This part roofs the wiring space of a portable heater and carries both lifting handles, each loaded with 300 N. Take x from the case front, y from the centreline and z from the floor; the case is 630 mm long, its side panels' outer faces are at y = ±172.4, and switchgear reaches z = 497 out to y = −135. M4 screws enter the sides at z = 416, x = 30, 220, 410 and 600, and the control panel's top edge at x = 603, y = ±90. The handles hinge at x = 143 and 489; from each hinge, their holes are at x = −18, y = ±42 and x = +16, y = ±33. Under the top, a channel of 1.52 mm steel lies across the case below each hinge, 56 mm wide, 12 mm deep and reaching out to y = ±127; it shares the handle's rivets. An M5 earth stud is welded under the top at x = 545, y = 100, for the cover's bond. A separate plate closes the front above z = 430. At the rear, fingers must reach a reset cap at y = 104, z = 489. The whole heater must stay below 600 mm in height; 600 are made yearly.

With the lift passing through it, the cover needs a continuous path from the handles to the sides. The channels spread the lift across the flat top, to within 4 mm of the shoulders. One sheet of 1.21 mm mild steel forms the top, two 45° shoulders and both skirts, with four long bends. It is laser cut and folded, its earth stud is welded on, and it is powder coated with the stud masked.

The top is at z = 519, above the switchgear, with 262 mm of flat width for the handles. The skirts reach down to z = 403 and overlap the side panels, with 0.4 mm of play a side. Their screw holes are 5.5 mm for M4, to absorb the scatter of the bends.

Five mitred lips stiffen each open end. The front ones are 14 mm deep and take nine rivets for the end plate. The rear ones are only 9 mm, which leaves 21 mm from the reset cap's axis to the top lip.

CAD program (FreeCAD, mm):

```python
"""Cover."""

import math
import FreeCAD as App
import Part
from FreeCAD import Vector

T = 1.21
RIVET_HOLE = 3.4
HANDLE_HOLE = 4.2
M4_SLACK = 5.5
LENGTH = 630
HALF = 174
TOP_Z = 519
CORNER = 6
SHOULDER, SKIRT_Z, BROW_Z, COVER_LIP, LIP_RIVET = 43, 403, 430, 14, 7
REAR_LIP = 9  # leaves the fingers room round the reset cap
ROOF = [(HALF, TOP_Z - SHOULDER), (HALF - SHOULDER, TOP_Z), (SHOULDER - HALF, TOP_Z), (-HALF, TOP_Z - SHOULDER)]
COVER_SCREW_X, COVER_SCREW_Z = (30, 220, 410, 600), 416
HANDLE_X = (143, 489)
HANDLE_HOLES = [(-18, -42), (-18, 42), (16, -33), (16, 33)]
PANEL_SCREW_X = 603
REAR = Vector(1, 0, 0)
BOTH = (-1, 1)

END_PLATE = [
    *[(y, TOP_Z - LIP_RIVET) for y in (-115, 0, 115)],
    *[(s * (HALF - SHOULDER / 2 - 5), TOP_Z - SHOULDER / 2 - 5) for s in BOTH],
    *[(s * (HALF - LIP_RIVET), z) for s in BOTH for z in (441, 465)]]
HANDLE_COVER = [(handle + x, y) for handle in HANDLE_X for x, y in HANDLE_HOLES]
SKIRT_SCREWS = [(x, COVER_SCREW_Z) for x in COVER_SCREW_X]
TOP_SCREWS = [(PANEL_SCREW_X, s * 90) for s in BOTH]


def clear(t):
    """How far a flange stops short of a corner, for relief."""
    return 2 * t + 0.5


def roof_outline(inset, bottom):
    """The cover's cross-section, drawn in all round."""
    slant = inset * math.tan(math.radians(22.5))
    side = [(HALF - inset, bottom), (HALF - inset, TOP_Z - SHOULDER - slant), (HALF - SHOULDER - slant, TOP_Z - inset)]
    return side + [(-y, z) for y, z in reversed(side)]


def roof_block(inset, radius):
    """The space under the roof, drawn in all round, with its bends rounded."""
    points = [Vector(clear(T), y, z) for y, z in roof_outline(inset, SKIRT_Z)]
    outline = Part.makePolygon(points + points[:1])
    block = Part.Face(outline).extrude(REAR * (LENGTH - 2 * clear(T)))
    bends = [e for e in block.Edges if e.BoundBox.XLength > 1 and e.BoundBox.ZMin > SKIRT_Z + 1]
    return block.makeFillet(radius, bends)


def lip_profile(depth):
    """A flange's section, bent inwards from the skin."""
    def at(x, y):
        return Vector(x, y, 2)

    c = math.cos(math.radians(45))
    outer = Part.Arc(at(2 * T, 0), at(2 * T * (1 - c), -2 * T * (1 - c)), at(0, -2 * T))
    inner = Part.Arc(at(T, -2 * T), at(T * (2 - c), -T * (2 - c)), at(2 * T, -T))
    return Part.Face(Part.Wire([
        Part.makeLine(at(10, 0), at(2 * T, 0)),
        outer.toShape(),
        Part.makeLine(at(0, -2 * T), at(0, -depth)),
        Part.makeLine(at(0, -depth), at(T, -depth)),
        Part.makeLine(at(T, -depth), at(T, -2 * T)),
        inner.toShape(),
        Part.makeLine(at(2 * T, -T), at(10, -T)),
        Part.makeLine(at(10, -T), at(10, 0)),
    ]))


def cover_lips(depth):
    """Five mitred flanges at the cover's front."""
    corners = roof_outline(0, BROW_Z + 1)
    lips = []
    for k, ((ay, az), (by, bz)) in enumerate(zip(corners, corners[1:])):
        lip = lip_profile(depth).extrude(Vector(0, 0, math.hypot(by - ay, bz - az) - 4))
        lip.Placement = App.Placement(Vector(0, ay, az), App.Rotation(REAR, 45 * k))
        lips.append(lip)
    lips = lips[0].multiFuse(lips[1:]).removeSplitter()
    for k, (y, z) in enumerate(ROOF):
        mitre = Part.makeBox(2 * T + 0.4, 3 * depth, 1, Vector(-T - 0.2, -1.5 * depth, -0.5))
        mitre.Placement = App.Placement(Vector(0, y, z), App.Rotation(REAR, 22.5 + 45 * k))
        lips = lips.cut(mitre)
    return lips


def drill(points, diameter, depth, direction):
    """Round cutters of one size, side by side."""
    return [Part.makeCylinder(diameter / 2, depth, point, direction) for point in points]


cover = roof_block(0, 2 * T).cut(roof_block(T, T)).removeSplitter()
skirt_corners = [e for e in cover.Edges if e.BoundBox.ZMax < SKIRT_Z + 0.1 and e.BoundBox.YLength > T / 2]
cover = cover.makeChamfer(CORNER, skirt_corners)
front_lips = cover_lips(COVER_LIP)
rear_lips = cover_lips(REAR_LIP).mirror(Vector(LENGTH / 2, 0, 0), REAR)  # rear flanges
cover = cover.multiFuse(front_lips.Solids + rear_lips.Solids).removeSplitter()

down = Vector(0, 0, -1)
rivets = drill([Vector(-1, y, z) for y, z in END_PLATE], RIVET_HOLE, 3, REAR)
handle_holes = drill([Vector(x, y, TOP_Z + 1) for x, y in HANDLE_COVER], HANDLE_HOLE, 5, down)
top_holes = drill([Vector(x, y, TOP_Z + 1) for x, y in TOP_SCREWS], M4_SLACK, 5, down)
skirt_holes = drill([Vector(x, -HALF - 1, z) for x, z in SKIRT_SCREWS], M4_SLACK, 2 * (HALF + 1), Vector(0, 1, 0))

result = cover.cut(rivets + handle_holes + top_holes + skirt_holes).removeSplitter()
Part.show(result)
```
